Between an arm's first-axis reducer and its turret sits a turning part that also carries the axis's motor, under 21 kN m of tilting and 19 kN m of torque, in dust and splashes, 400 a year. From the reducer carrier's face upwards, the carrier has a Ø300 spigot 8 high and nineteen M16 threads on a 384 circle; the Ø588 turret sits at 28 on fifteen M16 screws on a 532 circle; and the motor (Ø114.3 pilot, four M12 on a 200 circle, shaft down) stands at 168, 160 mm off the axis at 225°. Underneath, a Ø265 gear turns from 90 to 118 with a Ø125 bearing from 135 to 148, a fixed Ø80 pipe rises through the middle and needs a seal, and a stop dog hangs on four M12 screws 316 mm ahead of the axis. The motor's Ø65 pinion, from 88 to 120, drives the gear. Two Ø12 dowels on the 532 circle, at 99° and -22.5°, place the turret, and the part also carries a harness bracket on two M6 screws and an M10 grease nipple.

One ductile-iron casting does three jobs: plate, gear cover and motor stand. Sand casting suits the hollow dome, whose core comes out below.

The plate is 28 mm thick, so the turret's M16 threads go right through it. It is Ø688, wider than the turret, to give the dog's screws a rim. The nineteen carrier screws, at 80 kN each, hold 19 × 80 × 0.15 × 0.192 = 44 kN m by friction.

Over the gear stands a dome with a wall of about 19 mm, joined to a square pedestal for the motor. A web 100 mm wide, flush with the motor's face, joins the pedestal to the seal's boss. Without it, a cleft 3.5 mm wide and 18 mm deep would be left between them, too thin for moulding sand to stand in. A web 60 mm wide would still leave sand only 5 mm thick at the foot of its ends; beside this one it is about 18 mm thick, for a depth of 22 mm. The bearing's seat is bored from below together with the Ø300 pilot, so both share one axis. The seat is a slide fit and ends 2 mm above the bearing, so the outer ring floats and can't fight the reducer's own bearings. The top is bored for a lip seal on the pipe.

The model, in build123d:

```python
"""Table. Its origin lies on the axis, 322 below the reducer carrier's face; X points ahead and Z up."""

import math
from collections import namedtuple
from functools import cache
from build123d import *

CUT = Mode.SUBTRACT
ON_AXIS = (0, 0)
PITCH = {3: 0.5, 4: 0.7, 5: 0.8, 6: 1, 8: 1.25, 10: 1.5, 12: 1.75, 16: 2, 20: 2.5}
TAP_DRILL = {3: 2.5, 4: 3.3, 5: 4.2, 6: 5, 8: 6.8, 10: 8.5, 12: 10.2, 16: 14, 20: 17.5}
CLEARANCE = {3: 3.2, 4: 4.5, 5: 5.5, 6: 6.6, 8: 9, 10: 11, 12: 13.5, 16: 17.5, 20: 24}
COUNTERBORE = {5: 10, 6: 11, 8: 14, 10: 17, 12: 20, 16: 26, 20: 38}
CLOSE = 0.02  # play of the gear bearing's outer ring in its seat
LEAD_IN = 1  # chamfer at the mouth of a milled seat
Hole = namedtuple("Hole", "at along d depth size thread sink reamed", defaults=(0, 0, 0, False))
Seat = namedtuple("Seat", "axis centre level way steps")  # a stepped bore in a face that looks along way: (diameter, depth) from the mouth
Teeth = namedtuple("Teeth", "module count backlash")
Bearing = namedtuple("Bearing", "bore outside width")
Motor = namedtuple("Motor", "flange plate pilot circle screw shaft reach shoulder key rotor length lid end seal")


def point(axis, u, v, level):
    return {"X": (level, u, v), "Y": (u, level, v), "Z": (u, v, level)}[axis]


def polar(radius, angle, centre=ON_AXIS):
    return centre[0] + radius * math.cos(math.radians(angle)), centre[1] + radius * math.sin(math.radians(angle))


def circle(radius, count, start=0, centre=ON_AXIS):
    return [polar(radius, start + 360 * k / count, centre) for k in range(count)]


def grid(us, vs):
    return [(u, v) for u in us for v in vs]


def rectangle(u0, u1, v0, v1):
    return [(u0, v0), (u1, v0), (u1, v1), (u0, v1)]


def turned_by(points, angle, centre=ON_AXIS):
    return [polar(p[1], angle + 90, polar(p[0], angle, centre)) for p in points]


def tapped(axis, spots, level, way, size, thread, depth=None):
    """Tapped holes in a face that looks along way; blind ones are drilled three pitches deeper."""
    return [Hole(point(axis, *s, level), point(axis, 0, 0, -way), TAP_DRILL[size], depth or thread + math.ceil(3 * PITCH[size]), size, thread) for s in spots]


def passing(axis, spots, level, way, size, depth, sink=0):
    """Clearance holes for screws, with a counterbore or spot face of depth sink."""
    return [Hole(point(axis, *s, level), point(axis, 0, 0, -way), CLEARANCE[size], depth, size, 0, sink) for s in spots]


def reamed(axis, spots, level, way, d, depth):
    return [Hole(point(axis, *s, level), point(axis, 0, 0, -way), d, depth, reamed=True) for s in spots]


J1_WHEEL, J1_PINION = Teeth(2.5, 104, 0.08), Teeth(2.5, 24, 0.08)


def centres(a, b):
    return a.module * (a.count + b.count) / 2


BEARINGS = {
    "6030": Bearing(150, 225, 35), "61820": Bearing(100, 125, 13), "32212": Bearing(60, 110, 30), "6012": Bearing(60, 95, 18),
    "6210": Bearing(50, 90, 20), "6010": Bearing(50, 80, 16), "eye": Bearing(50, 84, 54), "61808": Bearing(40, 52, 7),
    "6204": Bearing(20, 47, 14), "6804": Bearing(20, 32, 7),
}
SEALS = {"pipe": Bearing(80, 125, 12), "elbow": Bearing(75, 95, 10), "transfer": Bearing(95, 110, 9), "bell": Bearing(60, 80, 8), "carrier": Bearing(55, 70, 8)}  # DIN 3760
LARGE = Motor(flange=174, plate=18, pilot=114.3, circle=100, screw=12, shaft=35, reach=79, shoulder=6, key=(10, 3.3), rotor=(102, 22, 165), length=238, lid=14, end=285, seal=(125, 3))
TABLE_UNDER, TABLE_TOP, TABLE_D, TABLE_PILOT = 322, 350, 688, 300
J1_BEARING_AT = 457
J1_HUB_TOP = J1_BEARING_AT + BEARINGS["61820"].width
J1_MOTOR_ANGLE, J1_MOTOR_LEVEL = 225, 490
J1_MOTOR_AT = polar(centres(J1_WHEEL, J1_PINION), J1_MOTOR_ANGLE)
J1_CARRIER_SPOTS = [polar(192, J1_MOTOR_ANGLE + a) for a in range(45, 316, 15)]
DOME, DOME_ROOM, DOME_BOSS = (158, 468), (140, 450), (72, J1_MOTOR_LEVEL)  # radius, top
PEDESTAL, PEDESTAL_ROOM = 85, (68, 466)
PEDESTAL_WEB = 100  # width of the web to the seal's boss; it fills a cleft too thin for moulding sand
J1_NIPPLE = polar(114, 135)
BRACKET_EYE = (-40, 570)
BRACKET_SPOTS = grid((99,), (BRACKET_EYE[0] - 20, BRACKET_EYE[0] + 20))
TABLE_RING, TABLE_RELIEF = 246, (278, 29)  # where the turret stands; its relief round the pedestal: radius, half angle
TURRET_CIRCLE = 266
TURRET_SPOTS = [polar(TURRET_CIRCLE, a) for a in (-45, -30, -15, 0, 15, 30, 45, 90, 108, 126, 144, 162, 180, 258, 274)]
DOWEL, DOWEL_ANGLES = (12, 30), (99, -22.5)
TURRET_DOWELS = [polar(TURRET_CIRCLE, a) for a in DOWEL_ANGLES]
DOG_SPOTS = grid((316,), (-54, -18, 18, 54))
TABLE_SEATS = [Seat("Z", ON_AXIS, TABLE_UNDER, -1, [(TABLE_PILOT, 10)]), Seat("Z", ON_AXIS, DOME_ROOM[1], -1, [(BEARINGS["61820"].outside + CLOSE, J1_HUB_TOP + 2 - DOME_ROOM[1])]),
               Seat("Z", ON_AXIS, DOME_BOSS[1], 1, [(SEALS["pipe"].outside, SEALS["pipe"].width), (116, DOME_BOSS[1] - J1_HUB_TOP - 2)]), Seat("Z", J1_MOTOR_AT, J1_MOTOR_LEVEL, 1, [(LARGE.pilot, 24)])]
TABLE_BOLT_HOLES = passing("Z", J1_CARRIER_SPOTS, TABLE_TOP - 2, 1, 16, 26, 2)
DOG_BOLT_HOLES = passing("Z", DOG_SPOTS, TABLE_TOP, 1, 12, TABLE_TOP - TABLE_UNDER, 13)
TABLE_HOLES = (TABLE_BOLT_HOLES + DOG_BOLT_HOLES + tapped("Z", TURRET_SPOTS, TABLE_TOP, 1, 16, 28, 28) + reamed("Z", TURRET_DOWELS, TABLE_TOP, 1, DOWEL[0], 15)
               + tapped("Z", circle(LARGE.circle, 4, 0, J1_MOTOR_AT), J1_MOTOR_LEVEL, 1, LARGE.screw, 22) + tapped("Z", circle(324, 16, 11.25)[1:-1], TABLE_TOP, 1, 12, 28, 28)
               + tapped("Z", BRACKET_SPOTS, DOME[1], 1, 6, 9) + tapped("Z", [J1_NIPPLE], DOME[1], 1, 10, 12, DOME[1] - DOME_ROOM[1]))


def plane(axis, level=0, centre=ON_AXIS):
    return Plane(point(axis, *centre, level), point(axis, 1, 0, 0), {"X": (1, 0, 0), "Y": (0, -1, 0), "Z": (0, 0, 1)}[axis])


def outline(points, r=0):
    """A polygon with corners of radius r; a point's third number is a radius of its own."""
    with BuildSketch(mode=Mode.PRIVATE) as sketch:
        Polygon(*[p[:2] for p in points], align=None)
        for p in points:
            if radius := p[2] if len(p) > 2 else r:
                fillet(sketch.vertices().sort_by_distance((*p[:2], 0))[0], radius)
    return sketch.sketch


def prism(axis, points, start, end, r=0, draft=0, edge=0, both=False, inset=0):
    """An outline extruded from start to end, with draft, and its far (or both) edges rounded."""
    way = Vector(point(axis, 0, 0, 1 if end > start else -1))
    with BuildPart(mode=Mode.PRIVATE) as part:
        with BuildSketch(plane(axis, start)):
            add(outline(points, r))
            if inset:
                offset(amount=-inset)
        extrude(amount=abs(end - start), dir=way, taper=draft)
        if edge:
            ends = part.faces().filter_by(Axis((0, 0, 0), way)).sort_by(Axis((0, 0, 0), way))
            fillet([e for f in ([ends[0], ends[-1]] if both else ends[-1:]) for e in f.edges()], edge)
    return part.part


def revolved(axis, centre, points, r=0):
    """(radius, level) points turned about an axis."""
    across, along = Vector(point(axis, 1, 0, 0)), Vector(point(axis, 0, 0, 1))
    with BuildPart(mode=Mode.PRIVATE) as part:
        with BuildSketch(Plane(point(axis, *centre, 0), across, across.cross(along))):
            add(outline(points, r))
        revolve(axis=Axis(point(axis, *centre, 0), along))
    return part.part


def drum(axis, centre, d, start, end, edge=0, draft=0):
    """A cylinder with draft toward its end, and a rounded edge there."""
    return revolved(axis, centre, [(0, start), (d / 2, start), (d / 2 - abs(end - start) * math.tan(math.radians(draft)), end, edge), (0, end)])


def filled(points):
    return [(0, points[0][1]), *points, (0, points[-1][1])]


def sector(radius, first, last):
    return [ON_AXIS, *[polar(radius, first + (last - first) * k / 4) for k in range(5)]]


def seat_room(seat, stock=0):
    """What a seat takes away; with stock, what its core leaves free."""
    level = lambda depth: seat.level - seat.way * depth
    first = seat.steps[0][0] / 2
    points = [(first - stock, level(-stock))] if stock else [(first + LEAD_IN, level(0)), (first, level(LEAD_IN))]
    for (d, depth), after in zip(seat.steps, [*seat.steps[1:], None]):
        points.append((d / 2 - stock, level(depth - stock * bool(after))))
        if after:
            points.append((after[0] / 2 - stock, level(depth - stock)))
    return revolved(seat.axis, seat.centre, filled(points))


def bore(seats):
    for seat in seats:
        add(seat_room(seat), mode=CUT)


def drill(holes):
    """Threads stand plain at their major diameter."""
    tools = []
    for h in holes:
        wide = [(h.size / 2, 0), (h.size / 2, h.thread)] if h.thread else [(COUNTERBORE[h.size] / 2, 0), (COUNTERBORE[h.size] / 2, h.sink)] if h.sink else []
        start = wide[-1][1] if wide else 0
        narrow = [(h.d / 2, start), (h.d / 2, h.depth)] * (h.depth > start)
        tools.append(Plane(h.at, z_dir=h.along) * hole_room(tuple(wide + narrow)))
    add(tools, mode=CUT)


@cache
def hole_room(points):
    return revolved("Z", ON_AXIS, filled(list(points)))


def table_casting():
    with BuildPart() as part:
        add(revolved("Z", ON_AXIS, [(0, TABLE_UNDER), (TABLE_D / 2, TABLE_UNDER), (TABLE_D / 2 - 1, TABLE_TOP), (TABLE_RING, TABLE_TOP), (TABLE_RING - 3, TABLE_TOP - 2), (DOME[0] + 3, TABLE_TOP - 2, 6), (*DOME, 16),
                                    (DOME_BOSS[0] + 4, DOME[1], 4), DOME_BOSS, (0, DOME_BOSS[1])]))
        add(drum("Z", ON_AXIS, 2 * TABLE_RELIEF[0], TABLE_TOP - 2, TABLE_TOP) & prism("Z", sector(400, J1_MOTOR_ANGLE - TABLE_RELIEF[1], J1_MOTOR_ANGLE + TABLE_RELIEF[1]), TABLE_TOP - 2, TABLE_TOP)
            - drum("Z", ON_AXIS, 400, TABLE_TOP - 2, TABLE_TOP), mode=CUT)
        add(prism("Z", turned_by(rectangle(-PEDESTAL - 2, PEDESTAL + 2, -PEDESTAL - 2, PEDESTAL + 2), J1_MOTOR_ANGLE, J1_MOTOR_AT), TABLE_TOP - 4, J1_MOTOR_LEVEL, r=16, draft=1))
        add(prism("Z", turned_by(rectangle(0, DOME_BOSS[0] + 8, -PEDESTAL_WEB / 2, PEDESTAL_WEB / 2), J1_MOTOR_ANGLE), DOME[1] - 4, J1_MOTOR_LEVEL, draft=1))
        add(drum("Z", ON_AXIS, 2 * DOME_ROOM[0] + 4, TABLE_UNDER, DOME_ROOM[1], edge=8, draft=1), mode=CUT)
        add(drum("Z", J1_MOTOR_AT, 2 * PEDESTAL_ROOM[0], TABLE_TOP + 2, PEDESTAL_ROOM[1], edge=6), mode=CUT)
    return part.part


casting = table_casting()
seats = TABLE_SEATS
holes = TABLE_HOLES

with BuildPart() as part:
    add(casting)
    bore(seats)
    drill(holes)

result = part.part
```
